This housing joins a robot's forearm to the tilting body that holds the tool. Datum: centre of the forearm joint, x forward along the forearm, y sideways.

- Forearm: 172 mm round, twelve M6 on a 150 mm circle, in four groups of three, 11° apart about the diagonals. A bearing plate enters with a 108 mm spigot, 6 mm long, and is held by four M4 on a 123 mm circle.
- Shaft nose bearing, 21 × 5 mm: on the axis, from x = 147.
- Gear carrier: flange at y = −98, with shafts at x = 63 and 123. Its gears need openings of 58 and 48 mm. Six M6 and two 6 mm dowels hold it.
- Tilt reducer: axis at x = 273, face at y = −88, 60 mm pilot, eight M8 on an 82 mm circle. Its case, up to 145 mm round, turns between that face and y = −62.
- Two belts link shafts and tilt axis between y = −109 and −134, under a separate cover. Each has an eccentric idler, held by one M6 at y = −98.
- Tilting body: beyond y = −62, radius 76 mm, with a 120 mm round snout. It swings ±125° and needs end stops.
- Tilt gauge: at 0° a spring plunger on the tilting body finds the notch in an 8 mm pin, pressed into this housing at x = 185 with its top at y = −33.

Peak moments are 520 N m about the forearm and 500 N m about the tilt axis. Gears run in oil, belts dry. 800 a year.

Everything leaves on one side, so I make a round neck that runs into a single flat cheek. The neck is cut back ahead of the tilting body, and two 16 mm holes there take polyurethane bumpers for the snout.

At 800 a year this is a sand casting in A356-T6, light because it rides at the arm's end. The mould parts through both axes, and one core forms the gear room and the belt room. The carrier's flange then closes the opening between oil and dry belts.

The cheek's floor is 10 mm thick between the reducer's face and its screw seats. At peak each M8 passes 500 / 0.041 / 8 = 1.5 kN, and each M6 at the forearm 520 / 0.075 / 12 = 0.6 kN.

The belt room stays open at y = −120, where fourteen M5 threads take the cover. The outer belt lies beyond that face, so pulleys and belts go on from the open side. The nose bearing's bore is 6 mm deep and a sliding fit, which leaves 1 mm for the shaft to grow.

The model, in FreeCAD:

```python
"""Wrist housing. The origin lies on the forearm's axis, 762 mm behind the brief's datum, and x points backward: the brief's x is -762 - x. A5 is the tilt axis, and A6 turns the tool."""

import math
import FreeCAD as App
import Part
from FreeCAD import Vector

UP = Vector(0, 0, 1)
NEAR = Vector(0, -1, 0)
FAR = Vector(0, 1, 0)
REAR = Vector(1, 0, 0)
STOCK = 3  # machining stock on castings
SKIN = 5  # a hole in a raw face is begun so far above it
DRAFT = 2
LEAD = 0.5  # lead-in chamfer of seats, spigots and shaft ends
FLOAT_FIT = 0.015  # play of a bearing ring that floats
G18 = 9.73  # ISO 228 G1/8
PITCH = {4: 0.7, 5: 0.8, 6: 1, G18: 0.907}
CLEAR = {8: 9}  # ISO 273 medium
TAPER_PLUG = {G18: 8}  # DIN 906: length


def pos(x, y, z=0):
    return App.Placement(Vector(x, y, z), App.Rotation())


def spot(point, out):
    """A place on a face, with z pointing out of the metal."""
    z = Vector(out).normalize()
    x = UP if abs(z.x) > 0.99 else REAR
    return App.Placement(Vector(*point), App.Rotation(x, z.cross(x), z, "ZXY"))


def lift(z):
    return pos(0, 0, z)


def polar(r, angle, centre=(0, 0)):
    return centre[0] + r * math.cos(math.radians(angle)), centre[1] + r * math.sin(math.radians(angle))


def ring(place, circle, count, first=None):
    """Places on a bolt circle; they straddle the x axis unless the first one's angle is given."""
    return [place * pos(*polar(circle / 2, (180 / count if first is None else first) + 360 * k / count)) for k in range(count)]


def radial(place, angle, r):
    """A place on a circle about the z axis, with z pointing outward and x along that axis."""
    return place * App.Placement(Vector(), App.Rotation(UP, angle)) * spot((r, 0, 0), REAR)


def grid(place, points):
    return [place * pos(*p) for p in points]


def corners(w, h, centre=(0, 0)):
    return [(centre[0] + i * w / 2, centre[1] + j * h / 2) for i, j in ((-1, -1), (1, -1), (1, 1), (-1, 1))]


def outline(points, r=0, where=None):
    """A polygon, with all its corners, or those listed, rounded by r."""
    arcs, starts, ends = [], [], []
    for k, p in enumerate(points):
        arc, start, end = None, p, p
        if r and (where is None or k in where):
            a = (points[k - 1] - p).normalize()
            b = (points[(k + 1) % len(points)] - p).normalize()
            half = a.getAngle(b) / 2
            start = p + a * (r / math.tan(half))
            end = p + b * (r / math.tan(half))
            middle = p + (a + b).normalize() * (r / math.sin(half) - r)
            arc = Part.Arc(start, middle, end).toShape()
        arcs.append(arc)
        starts.append(start)
        ends.append(end)
    edges = []
    for k, arc in enumerate(arcs):
        if arc:
            edges.append(arc)
        edges.append(Part.LineSegment(ends[k], starts[(k + 1) % len(points)]).toShape())
    return Part.Wire(edges)


def spin(points, r=0, where=None):
    """Revolves the half section (radius, z) about the z axis."""
    return Part.Face(outline([Vector(x, 0, z) for x, z in points], r, where)).revolve(Vector(), UP, 360)


def post(at, d, low, high):
    """A cylinder from low to high along the z axis of a place."""
    return Part.makeCylinder(d / 2, high - low, Vector(0, 0, low)).transformed(at.toMatrix())


def seat(at, d, depth=0, cored=0, above=0.5, fit=False):
    """A machined round face, or a bore of that depth under it; fit: H7 with a lead-in."""
    r, inner = d / 2, max(cored / 2 - 1, 0)
    mouth = [(r, -LEAD), (r + LEAD + above, above)] if fit else [(r, above)]
    return spin([(inner, -depth), (r, -depth), *mouth, (inner, above)]).transformed(at.toMatrix())


def pad(at, points, r, above=STOCK + 1):
    """A machined flat that reaches r beyond a convex outline."""
    flat = Part.Face(outline([Vector(x, y, 0) for x, y in points])).makeOffset2D(r)
    return flat.extrude(Vector(0, 0, above)).transformed(at.toMatrix())


def tap_drill(d):
    return round((d - PITCH[d]) * 20) / 20


def holes(places, d, depth, thread=0, head=0, above=0, pointed=False):
    """Holes of d, or threads of d over the length thread; head: a counterbore that stands above the face; pointed: they end in the drill's cone."""
    steps = [(tap_drill(d), -depth, -thread), (d, -thread, 0)] if thread else [(d, -depth, 0)]
    if head:
        steps.append((head, 0, above))
    side = [(width / 2, z) for width, low, high in steps for z in (low, high)]
    tool = spin([(0, -depth - 0.3 * steps[0][0] * pointed), *side, (0, steps[-1][2])])
    return [tool.transformed(at.toMatrix()) for at in places]


def tapped(places, d, thread, depth=None, **more):
    return holes(places, d, depth or thread + 3 * PITCH[d], thread, **more)


def oil_ports(plugs, d, depth):
    """Pipe threads for flush taper plugs, drilled through the cast skin."""
    return tapped([at * lift(SKIN) for at in plugs], d, SKIN + TAPER_PLUG[d] + 3, SKIN + depth)


FOREARM = 1035
A5_OUT, A5_PILOT = 26, 60  # the A5 reducer: its carrier's face stands at out
A5_CARRIER_BOLTS = (82, 8, 8)  # circle, count, d
GLAND = (5.4, 1.5)  # an O-ring lies in a rebate at the mouth of a bore, and the flange squeezes it: wider than the bore, deep
SWIVEL_Y = -62
GAUGE_GAP = 1
NOTCH_PIN = (8, 14)

BELT_PITCH = 5
BELT = {"A5": (40, 30, 120), "A6": (30, 30, 91)}  # teeth: driven pulley, driver, belt
SPAN, IDLER_TEETH, IDLER_X = {"A5": 210, "A6": 150}, 20, {"A5": 106, "A6": 75}


def belt_length(axis, idler_y):
    """The pitch line round driver, idler and driven pulley; the driven one is at the origin, the driver on +x."""
    centres = [Vector(SPAN[axis], 0, 0), Vector(IDLER_X[axis], idler_y, 0), Vector()]
    radii = [teeth * BELT_PITCH / (2 * math.pi) for teeth in (BELT[axis][1], IDLER_TEETH, BELT[axis][0])]
    steps = [(centres[(k + 1) % 3] - centres[k], radii[k] - radii[(k + 1) % 3]) for k in range(3)]
    off = [math.atan2(to.y, to.x) - math.acos(less / to.Length) for to, less in steps]
    arcs = sum(radii[k] * ((off[k] - off[k - 1]) % (2 * math.pi)) for k in range(3))
    return arcs + sum(math.sqrt(to.Length ** 2 - less ** 2) for to, less in steps)


def taut(axis):
    """The idler moves out until the belt lies tight."""
    low, high = 20, 45
    while high - low > 1e-4:
        middle = (low + high) / 2
        if belt_length(axis, middle) < BELT[axis][2] * BELT_PITCH:
            low = middle
        else:
            high = middle
    return (low + high) / 2


WRIST_X = -762
WRIST_BOLTS = 150
PLATE_SPIGOT = (108, 6)
PLATE_BOLTS = (123, 4, 4)  # circle, count, d
WRIST_SCREWS = [polar(WRIST_BOLTS / 2, 45 + 90 * k + step) for k in range(4) for step in (-11, 0, 11)]
BEARING = {"6801": (12, 21, 5)}
CHEEK_IN = SWIVEL_Y - 2
CHEEK_FLOOR = -98
CHEEK_OUT = -120
CHEEK_RIM = 13
CHEEK_ENDS = [(-FOREARM, 82), (-846, 70)]  # x, radius
NECK_ROWS = [(WRIST_X + STOCK, 86, 86, 86, 2, 0), (-780, 89, 87, 87, 2.1, 0), (-801, 98, 87, 87, 2.4, 0), (-822, 108, 85, 86, 2.8, 0), (-843, 113, 80, 83, 3.2, 0),
             (-864, 114, 70, 77, 3.6, 6), (-885, 114, 56, 71, 3.8, 24), (-906, 113, 38, 68, 3.8, 48), (-927, 111, 6, 64, 3.8, 68), (-948, 108, -44, 56, 3.8, 82)]  # x, near, far, half height, fullness, widest line
APEX = {axis: -FOREARM + SPAN[axis] for axis in ("A5", "A6")}
CHEEK_FACE, FLOOR_FACE = spot((0, CHEEK_OUT, 0), NEAR), spot((0, CHEEK_FLOOR, 0), NEAR)
CHEEK_SCREWS = [(x, side * z) for side in (1, -1) for x, z in ((-792, 33), (-836, 63), (-886, 66), (-937, 69), (-988, 72), (-1053, 73), (-1101, 36))]
CARRIER_SCREWS = [(x, side * z) for side in (1, -1) for x, z in ((-822, 38), (-864, 40), (-905, 38))]
CARRIER_PINS = [(-844, 41), (-884, -41)]
PAPER = 0.5
CARRIER_OUTLINE = [(-797, -13), (-797, 13), (-820, 38), (-836, 42), (-909, 42), (-909, -42), (-836, -42), (-820, -38)]
CARRIER_WAY, APEX_MID = {"A5": 58, "A6": 48}, sum(APEX.values()) / 2  # the milled opening that the carrier and its mitre gears pass
NOSE_BEARING_X, NOSE_BORE = -909, BEARING["6801"][2] + 1  # the bore leaves the bearing end room
ECCENTRIC = 4
TENSIONER_AT = {axis: FLOOR_FACE * pos(ECCENTRIC - FOREARM + IDLER_X[axis], taut(axis)) for axis in BELT}  # in the middle of its throw
WRIST_FACE = spot((WRIST_X, 0, 0), REAR)
A5_FACE = spot((-FOREARM, SWIVEL_Y - A5_OUT, 0), FAR)
WRIST_OIL_PLUGS = [radial(WRIST_FACE * lift(-48), angle, 86) for angle in (-65, -115)]
A5_GAUGE = spot((88, -32, 0), FAR)
A5_NOTCH = pos(-FOREARM, 0) * A5_GAUGE * lift(-GAUGE_GAP)
BUMPER, A5_BUMPERS = (16, 15), [spot((-926, -24, side * 53), Vector(-0.73, 0.34, side * 0.59)) * lift(2) for side in (-1, 1)]  # the snout of the tilting body lands on these
WRIST_HOLES = [
    oil_ports(WRIST_OIL_PLUGS, G18, 22),
    holes([A5_NOTCH], NOTCH_PIN[0], NOTCH_PIN[1] + 1, pointed=True),  # A5 notch pin hole
    holes(A5_BUMPERS, BUMPER[0], BUMPER[1] + 0.2, pointed=True),  # bumper holes
]
WRIST_CUTS = [
    seat(WRIST_FACE, 182, cored=102, above=STOCK + 1),  # forearm face
    seat(WRIST_FACE, PLATE_SPIGOT[0] + GLAND[0], GLAND[1]),  # O-ring rebate of the bearing plate bore
    seat(WRIST_FACE * lift(-GLAND[1]), PLATE_SPIGOT[0], PLATE_SPIGOT[1] + 1 - GLAND[1], fit=True),  # bearing plate bore
    tapped(grid(WRIST_FACE, WRIST_SCREWS), 6, 14),  # forearm threads
    tapped(ring(WRIST_FACE, *PLATE_BOLTS[:2], 0), PLATE_BOLTS[2], 10),  # bearing plate threads
    seat(spot((NOSE_BEARING_X, 0, 0), REAR), BEARING["6801"][1] + FLOAT_FIT, NOSE_BORE, above=2),  # H7: this bearing comes on the drive shaft, and floats
    seat(spot((NOSE_BEARING_X - NOSE_BORE, 0, 0), REAR), 17, 0.5),  # nose relief
    pad(CHEEK_FACE, corners(300, 124, (-946, 0)), 26),  # cover face
    seat(FLOOR_FACE * pos(-FOREARM, 0), 104, cored=54, above=STOCK + 1),  # screw seat
    pad(FLOOR_FACE * lift(-PAPER), CARRIER_OUTLINE, 9, 26),  # carrier seat
    seat(FLOOR_FACE * pos(APEX["A5"], 0), CARRIER_WAY["A5"], 36),  # way of the large mitre gear
    pad(FLOOR_FACE * lift(-20), corners(APEX["A5"] - APEX["A6"] + 2, 2, (APEX_MID, 0)), CARRIER_WAY["A6"] / 2 - 1, 20),  # way of the carrier
    tapped(grid(FLOOR_FACE, CARRIER_SCREWS), 6, 12.5, 15),  # carrier threads
    holes(grid(FLOOR_FACE, CARRIER_PINS), 6, 10),  # carrier dowels
    tapped(grid(CHEEK_FACE, CHEEK_SCREWS), 5, 11),  # cover threads
    tapped(list(TENSIONER_AT.values()), 6, 12, head=15, above=STOCK + 1),  # tensioner threads
    seat(A5_FACE, 150, cored=54, above=A5_OUT + 2),  # reducer shroud
    seat(A5_FACE, A5_PILOT, 10 + STOCK + 1, fit=True),  # A5 pilot bore
    holes(ring(A5_FACE, *A5_CARRIER_BOLTS[:2]), CLEAR[A5_CARRIER_BOLTS[2]], 10 + STOCK + 1),  # A5 carrier holes
]


def rib(w, h, centre, half):
    """It lies on a parting at z = 0, and has draft both ways."""
    rows = []
    for z in (-half, 0, half):
        less = abs(z) * math.tan(math.radians(DRAFT))
        rows.append(outline([Vector(x, y, z) for x, y in corners(w - 2 * less, h - 2 * less, centre)], 3 - less))
    return Part.makeLoft(rows, True, True)


def spline(points, start, end):
    """A cubic curve that passes the points at equal steps of its parameter, with these tangents at its ends."""
    last = len(points) - 1
    ratios, ways = [0], [start]
    for k in range(1, last):
        ratios.append(1 / (4 - ratios[-1]))
        ways.append(((points[k + 1] - points[k - 1]) * 3 - ways[-1]) * ratios[-1])
    ways.append(end)
    for k in range(last - 1, 0, -1):
        ways[k] = ways[k] - ways[k + 1] * ratios[k]
    inner = [points[k] * 2 - points[k + 1] + (ways[k] * 2 + ways[k + 1]) * (1 / 3) for k in range(1, last)]
    poles = [points[0], points[0] + start * (1 / 3), *inner, points[-1] - end * (1 / 3), points[-1]]
    curve = Part.BSplineCurve()
    curve.buildFromPolesMultsKnots(poles, [4] + [1] * (last - 1) + [4], [float(k) for k in range(last + 1)], False, 3)
    return curve.toShape()


def section(x, near, far, half, full, mid):
    """A link's outline across x, widest at mid; full, on the near side of mid: 2 an ellipse, 6 nearly square."""
    edges = []
    for high, power in ((near - mid, full), (-far - mid, 2)):
        lean = math.tan(math.radians(DRAFT)) * abs(high) * (power > 2)
        fine = []
        for k in range(401):
            t = k * math.pi / 400
            rise = abs(math.sin(t)) ** (2 / power) if 0 < k < 400 else 0
            across = math.copysign(abs(math.cos(t)) ** (2 / power), math.cos(t))
            fine.append(Vector(x, -mid - high * rise, (half - lean * rise) * across))
        run = [0]
        for a, b in zip(fine, fine[1:]):
            run.append(run[-1] + (b - a).Length)
        step = run[-1] / 12
        points = [fine[0]]
        for k in range(1, 12):
            i = sum(r <= k * step for r in run) - 1
            points.append(fine[i] + (fine[i + 1] - fine[i]) * ((k * step - run[i]) / (run[i + 1] - run[i])))
        points.append(fine[-1])
        way = math.copysign(step, high)
        edges.append(spline(points, Vector(0, -way, 0), Vector(0, way, 0)))
    return Part.Wire(edges)


def cheek_outline(y, inset=0):
    """Two circles along x, joined by their tangents."""
    (x0, r0), (x1, r1) = CHEEK_ENDS
    angle = math.degrees(math.acos((r0 - r1) / (x1 - x0)))
    first = [Vector(x, y, z) for x, z in (polar(r0 - inset, a, (x0, 0)) for a in (angle, 180, -angle))]
    second = [Vector(x, y, z) for x, z in (polar(r1 - inset, a, (x1, 0)) for a in (-angle, 0, angle))]
    edges = [Part.Arc(*first), Part.LineSegment(first[2], second[0]), Part.Arc(*second), Part.LineSegment(second[2], first[0])]
    return Part.Face(Part.Wire([edge.toShape() for edge in edges]))


def wrist_outer():
    cheek = cheek_outline(CHEEK_IN + 1).extrude(Vector(0, CHEEK_OUT - CHEEK_IN - STOCK - 1, 0))
    inside = [(CHEEK_IN, 0), (CHEEK_IN - 3, 90), (0, 90), (0, -90), (CHEEK_IN - 3, -90)]
    cheek = cheek.cut(Part.Face(outline([Vector(-1130, y, z) for y, z in inside])).extrude(Vector(360, 0, 0)))
    neck = Part.makeLoft([section(*row) for row in NECK_ROWS], True, False, False, 8)
    x, y = A5_NOTCH.Base.x, A5_NOTCH.Base.y - 3
    foot = CHEEK_IN - 6
    notch_rib = rib(29, y - foot, (x + 5.5, (y + foot) / 2), 10)
    return cheek.fuse(neck).fuse(notch_rib).removeSplitter()


def wrist_room():
    deep = WRIST_X - NOSE_BEARING_X
    pieces = [cheek_outline(CHEEK_FLOOR - STOCK, CHEEK_RIM).extrude(Vector(0, CHEEK_OUT - CHEEK_FLOOR, 0))]
    neck = spin([(0, STOCK), (51, STOCK), (51, -20), (70, -30), (66, -84), (42, -122), (24, -deep + 1), (0, -deep + 1)], 8, (3, 4, 5))
    pieces.append(neck.transformed(WRIST_FACE.toMatrix()))
    for axis, d in CARRIER_WAY.items():
        pieces.append(post(FLOOR_FACE * pos(APEX[axis], 0), d - 2 * STOCK, CHEEK_FLOOR + 12, STOCK + 1))
    pieces.append(Part.makeBox(APEX["A5"] - APEX["A6"], -CHEEK_FLOOR - 12, 40, Vector(APEX["A6"], CHEEK_FLOOR - STOCK - 1, -20)))
    rows = [outline([Vector(x, CHEEK_FLOOR + low, z) for x, z in corners(long, high, (-814 - long / 2, 0))], 22)
            for long, high, low in ((118, 100, 18), (86, 88, 80))]
    pieces.append(Part.makeLoft(rows, True, False, False, 8))
    room = pieces[0].multiFuse(pieces[1:])
    room = room.cut(post(TENSIONER_AT["A5"], 18, -23, 0))
    room = room.fuse(post(A5_FACE, 54, -20, STOCK + 1))
    room = room.fuse(post(A5_FACE, 144, STOCK, A5_OUT - 1))
    return room.removeSplitter()


part = wrist_outer().cut(wrist_room())
for tools in WRIST_CUTS + WRIST_HOLES:
    part = part.cut(tools)

result = part.removeSplitter()
Part.show(result)
```
